The front half of an electronic pipette's handle carries its keys and display; 20,000 a year, wiped with 70% ethanol. From the centre of the 19.6 x 7 mm pipetting key, on a face leaning back 25°, menu keys ring a point 20.8 mm up, a 30.1 x 17.2 x 1 mm pane under a 0.5 mm faceplate is centred at 41.1 mm, and the board's front lies 7.3 mm deep, with holes at 8 and 54.5 mm, 11 and 12 mm each side. The ejector key's upright 20.5 x 10.5 mm stem sinks 6 mm until its cap, under 45 N, stops 23.4 mm below and 13.2 mm before that centre, and the rear shell joins 12.1 mm behind the face, upright in the grip 4.5 mm behind that centre, with 2.2 mm screws square to the face 98.4 and 47.4 mm below and 20.6 mm above, 9.5, 12.5 and 19.9 mm each side. Their bosses meet the chassis's lugs at the lowest pair, and the rear shell's spigots at the others, 1.1 mm before the joint. The grip ends on the chassis's ring, 113.4 mm below that centre. A 6.4 x 6.5 mm charging socket, in the middle and 8.5 to 15 mm behind the face, comes out at the top, half in each shell.

A thumb may lean on the ejector with 45 N, so the shell itself ends the key's travel. A ledge in front of the stem's opening and on both sides of it, falling 12° to the front, catches the cap. The opening clears the stem by 0.3 mm.

The shell is injection moulded in PC-ABS, which is tough and takes thread-forming screws; ethanol is to be tested. It is drawn square to the leaning face, so key holes, board bosses and case screw bosses all lie along the draw.

Walls are 1.8 mm. Pane and faceplate together sink 1.5 mm into the face, which would leave only 0.3 mm under the pane's edge. The wall is thickened there, so that the pane lies on a ledge of 1.1 mm.

Four bosses reach 7.3 mm back and set the board's distance from the keys. The key holes have 0.2 mm of play all round. A lip reaches 1.2 mm past the joint and locates the rear shell.

CAD program (build123d, mm):

```python
"""Front shell."""

from functools import cache
from math import cos, pi, radians, sin, sqrt, tan
from build123d import *

GRIP_FOOT = 161
LEDGE_Y, LEDGE_Z, LEDGE_SLOPE, SCOOP_Y = -17.7, 251, 12, -7.4
KEY_BACK = -7.2
KEY_FOOT = 244.5
STEM_W = 20.5
WALL, LIP, LEAN = 1.8, 1.2, 25
FACE_Y, FACE_Z = -4.5, 274.4  # middle of the pipetting key
HEAD = Plane((0, FACE_Y, FACE_Z), x_dir=(1, 0, 0), z_dir=(0, -cos(radians(LEAN)), sin(radians(LEAN))))
SEAM, HEAD_BACK, GRIP_BACK, KNEE_R = 12.1, 30, 16, 40
CROWN = 305  # rows above it close the top
ROWS = [  # height of the seam, half width, (depth, fullness) in front of it and behind it
    (146, 13.7, (15.5, 2.1), (15, 2)), (161, 13.8, (15.8, 2.1), (15, 2)), (176, 14.4, (16.8, 2.1), (15.7, 2.1)), (194, 15.6, (18.4, 2.2), (17.6, 2.2)),
    (211, 17, (20.3, 2.3), (19.2, 2.4)), (227, 17.5, (22, 2.5), (19.6, 2.5)), (241, 17.1, (22.8, 2.6), (19.6, 2.6)), (252, 16.4, (20.5, 2.6), (19.6, 2.6)),
    (261, 16.2, (17, 2.7), (19.6, 2.7)), (269, 17.6, (14.9, 2.9), (19.6, 3)), (277, 20.4, (14.3, 3.1), (19.6, 3.5)), (286, 22.9, (14.2, 3.6), (19.6, 4.2)),
    (297, 24.2, (14.2, 3.8), (19.6, 4.6)), (307, 23.8, (14.2, 3.9), (19.6, 5)), (314, 23.3, (14.2, 3.9), (19.6, 5)), (319, 22.8, (14.1, 3.9), (19.5, 5)),
    (322.3, 21.8, (13.3, 3.8), (19, 5)), (324.2, 19.6, (10.6, 4), (17, 4.6)), (325.2, 16, (7.2, 3.5), (11, 4)), (325.7, 11, (3, 3), (3.4, 3))]
CASE_SCREWS = [(9.5, 176), (12.5, 227), (19.9, 295)]  # x, height on the seam
PILOT = 1.8
BOSS_D = 4.6
BOSS_FACE = 1.1
FOIL = 0.5
KEY_PLAY = 0.2
KEY_DEPTH = 3
FACEPLATE = [(16.9, 56.2), (0, 57.4), (17.8, 32), (13.6, 6.2)]  # top corner, crest, side, lower corner
WINDOW_W, WINDOW_H, WINDOW_S = 27.5, 14.6, 41.1
PANE_T, PANE_LAP, PANE_LEDGE = 1, 1.3, 1.1  # the pane lies on a ledge, under the faceplate
ARROW_S, ARROW_GAP, SIDE_X, OVAL = 20.8, 3.4, 7.3, (19.6, 7)
KEY_PLACES = {"arrow": [Pos(0, ARROW_S) * Rot(0, 0, a) * Pos(0, ARROW_GAP / 2) for a in (0, 180)],
              "side": [Pos(0, ARROW_S) * Rot(0, 0, a) * Pos(0, SIDE_X) for a in (90, -90)]}
SWITCH_H = 4.3
BOARD_T, BOARD_FACE, BOARD_TOP = 1.2, KEY_DEPTH + SWITCH_H, 59
BOARD_SCREWS = [(x * side, s) for x, s in ((11, 8), (12, 54.5)) for side in (-1, 1)]
SOCKET_PLAY = 0.15
DC_SOCKET_WIDE = 6.4  # body width
DC_SOCKET_HIGH = 6.5  # height of the front block
UP = (Align.CENTER, Align.CENTER, Align.MIN)


def outline(plane, *corners):
    """A closed outline; a corner's third number is its radius."""
    with BuildSketch() as sketch:
        Polygon(*[c[:2] for c in corners], align=None)
        for x, y, r in (c for c in corners if len(c) == 3):
            fillet(sketch.vertices().sort_by_distance((x, y, 0))[0], r)
    return plane * sketch.sketch


def across(*corners, width=80):
    """A side view (y, z) drawn out across the handle."""
    with BuildPart() as prism:
        extrude(outline(Plane.YZ, *corners), width / 2, both=True)
    return prism.part


def head(x, s, depth):
    return HEAD.location * Pos(x, s, -depth)


def on_head(s, depth):
    """(y, z) of a place on the head."""
    return tuple(head(0, s, depth).position)[1:]


def ledge(y):
    return LEDGE_Z + (y - LEDGE_Y) * tan(radians(LEDGE_SLOPE))


def knee(y, depth):
    """Height at which a plane of the head meets an upright plane."""
    return on_head(0, depth)[1] + (y - on_head(0, depth)[0]) / tan(radians(LEAN))


def seam_plane(z, x=0):
    """Plane through the seam, parallel to the face."""
    rise = max(z - knee(0, SEAM) + KNEE_R * tan(radians(LEAN / 2)), 0)
    y = KNEE_R - sqrt(KNEE_R**2 - rise**2) if rise < KNEE_R * sin(radians(LEAN)) else (z - knee(0, SEAM)) * tan(radians(LEAN))
    return Plane((x, y, z), x_dir=HEAD.x_dir, z_dir=HEAD.z_dir)


def beside_seam(side, past=0, foot=GRIP_FOOT):
    """All that lies in front of the seam (side 1) or behind it (-1), and so far past it."""
    y, top = side * past, on_head(130, SEAM + side * past)
    return across((y, foot), (y, knee(y, SEAM + y), KNEE_R - y), top, (-120 * side, top[1]), (-120 * side, foot), width=160)


def half_section(z, half, depth, full, side, past):
    plane = seam_plane(z).offset(-side * past)
    points = []
    for k in range(13):
        c, s = cos(k * pi / 12), sin(k * pi / 12)
        r = (abs(c) ** full + abs(s) ** full) ** (-1 / full)
        out = (depth + past) * r * s
        points.append(plane.from_local_coords(((half - 0.025 * out) * r * c, 0, side * out)))
    ends = [plane.x_dir * -0.025 * depth / 4 + plane.z_dir * way * side * depth / 4 for way in (1, -1)]
    return Wire([Edge.make_spline(points, ends, parameters=list(range(13)), scale=False), Edge.make_line(points[-1], points[0])])


@cache
def hull(side, inset=0, past=0.6):
    """Half of the handle's body, so far under its skin, with the face and scoop or the flats at the back."""
    slant = inset / cos(radians(LEAN))
    sections = [half_section(z - inset * (z > CROWN) * cos(radians(LEAN)), half - inset, depth - slant, full, side, past)
                for z, half, *halves in ROWS for depth, full in [halves[side < 0]]]
    if side > 0:
        y = SCOOP_Y + 1.2 * inset
        away = across(on_head(80, inset), (y, knee(y, inset), 5 - inset), (y, ledge(y) - inset, 2 + inset), (-40, ledge(-40) - inset), (-40, 350))
    else:
        y = GRIP_BACK - inset
        away = across(on_head(80, HEAD_BACK - inset), (y, knee(y, HEAD_BACK - inset), 12 + inset), (y, GRIP_FOOT), (80, GRIP_FOOT))
    with BuildPart() as body:
        add(Solid.make_loft(sections))
        add(away, mode=Mode.SUBTRACT)
        if side > 0 and not inset:  # the rim of the scoop and the border of the face
            fillet([e for e in body.edges(Select.LAST).filter_by(GeomType.BSPLINE)], 2.2)
    return body.part


def screw_planes(places=CASE_SCREWS):
    return [seam_plane(z, x * side) for x, z in places for side in (-1, 1)]


def faceplate_outline(grow=0):
    top, crest, side, foot = [(x + grow * (x > 0), s + grow * way) for (x, s), way in zip(FACEPLATE, (1, 1, 0, -1))]
    with BuildSketch() as sketch:
        with BuildLine():
            ThreePointArc((-top[0], top[1]), crest, top)
            mirror(ThreePointArc(top, side, foot), Plane.YZ)
            Line(foot, (-foot[0], foot[1]))
        make_face()
        fillet(sketch.vertices().group_by(Axis.Y)[-1], 2.8 + grow)
        fillet(sketch.vertices().group_by(Axis.Y)[0], 7 + grow)
    return sketch.sketch


def key_outline(kind, grow=0):
    """An arrow pointing to +y or a side key bulging to +y, each standing on its straight edge."""
    with BuildSketch() as sketch:
        with BuildLine():
            if kind == "arrow":
                RadiusArc((-3.2, 0), (0, 8.2), 10)
                RadiusArc((0, 8.2), (3.2, 0), 10)
                Line((3.2, 0), (-3.2, 0))
            else:
                ThreePointArc((-7, 0), (0, 4.3), (7, 0))
                Line((7, 0), (-7, 0))
        make_face()
        fillet(sketch.vertices(), 1.1)
        if grow:
            offset(amount=grow)
    return sketch.sketch


def key_holes():
    with BuildSketch() as holes:
        for kind, places in KEY_PLACES.items():
            with Locations(*places):
                add(key_outline(kind, KEY_PLAY))
    return holes.sketch


def stem_outline(z, grow=0):
    w, back, front = STEM_W / 2 + grow, KEY_BACK + grow, LEDGE_Y - grow
    return outline(Plane.XY.offset(z), (w, back, 2 + grow), (-w, back, 2 + grow), (-w, front, 6 + grow), (w, front, 6 + grow))


def window_outline(grow=0):
    with BuildSketch() as sketch:
        RectangleRounded(WINDOW_W + 2 * grow, WINDOW_H + 2 * grow, 1.2 + grow)
    return sketch.sketch


def socket_hole(grow=0):
    """Half in each shell, close round the socket's front block."""
    play, foot = SOCKET_PLAY + grow, BOARD_FACE + BOARD_T
    half = [(DC_SOCKET_WIDE / 2 + play - 0.05, foot - play), (DC_SOCKET_WIDE / 2 + play, SEAM), (DC_SOCKET_WIDE / 2 + play - 0.05, foot + DC_SOCKET_HIGH + play)]
    plane = Plane(head(0, BOARD_TOP, 0).position, x_dir=HEAD.x_dir, z_dir=HEAD.y_dir)
    with BuildPart() as hole:
        extrude(outline(plane, *[(x * side, depth) for side in (1, -1) for x, depth in half[::side]]), 60)
    return hole.part


@cache
def make_front_shell():
    with BuildPart() as inside:
        for plane in screw_planes():
            with BuildSketch(plane.offset(BOSS_FACE)):
                with Locations((3 if plane.origin.X > 0 else -3, 0)):
                    SlotCenterToCenter(6, BOSS_D)
            extrude(amount=20, taper=-0.7)
            with Locations(plane.offset(BOSS_FACE)):  # the pilot hole cores the boss down to the wall
                Cone(PILOT / 2 + 0.05, PILOT / 2 - 0.15, 18, align=UP, mode=Mode.SUBTRACT)
        for x, s in BOARD_SCREWS:
            with BuildSketch(HEAD.offset(-BOARD_FACE)):
                with Locations((x, s)):
                    Circle(BOSS_D / 2)
            extrude(amount=BOARD_FACE, taper=-1)
        extrude(head(0, WINDOW_S, FOIL + PANE_T + PANE_LEDGE) * window_outline(PANE_LAP + 1.1), PANE_T + PANE_LEDGE)  # the pane's ledge
        add(hull(1, WALL / 2), mode=Mode.INTERSECT)
    with BuildPart() as lip:
        add(hull(-1, WALL / 2))
        add(beside_seam(1, LIP), mode=Mode.INTERSECT)
    with BuildPart() as shell:
        add(hull(1))
        add(beside_seam(1), mode=Mode.INTERSECT)
        add(lip.part)
        add(hull(1, WALL, 1.6), mode=Mode.SUBTRACT)
        add(inside.part)
        extrude(HEAD * faceplate_outline(0.1), -FOIL, mode=Mode.SUBTRACT)
        with BuildSketch(HEAD):
            add(key_holes())
            Ellipse(OVAL[0] / 2 + KEY_PLAY, OVAL[1] / 2 + KEY_PLAY)
            with Locations((0, WINDOW_S)):
                add(window_outline())
        extrude(amount=-KEY_DEPTH, mode=Mode.SUBTRACT)
        extrude(head(0, WINDOW_S, 0) * window_outline(PANE_LAP + 0.15), -FOIL - PANE_T, mode=Mode.SUBTRACT)
        extrude(stem_outline(KEY_FOOT, 0.3), 30, dir=(0, 0, 1), mode=Mode.SUBTRACT)
        add(socket_hole(), mode=Mode.SUBTRACT)
        with Locations(*[head(x, s, BOARD_FACE) for x, s in BOARD_SCREWS]):
            Cone(PILOT / 2 + 0.05, PILOT / 2 - 0.05, 5.8, align=UP, mode=Mode.SUBTRACT)
    return shell.part


result = make_front_shell()
```
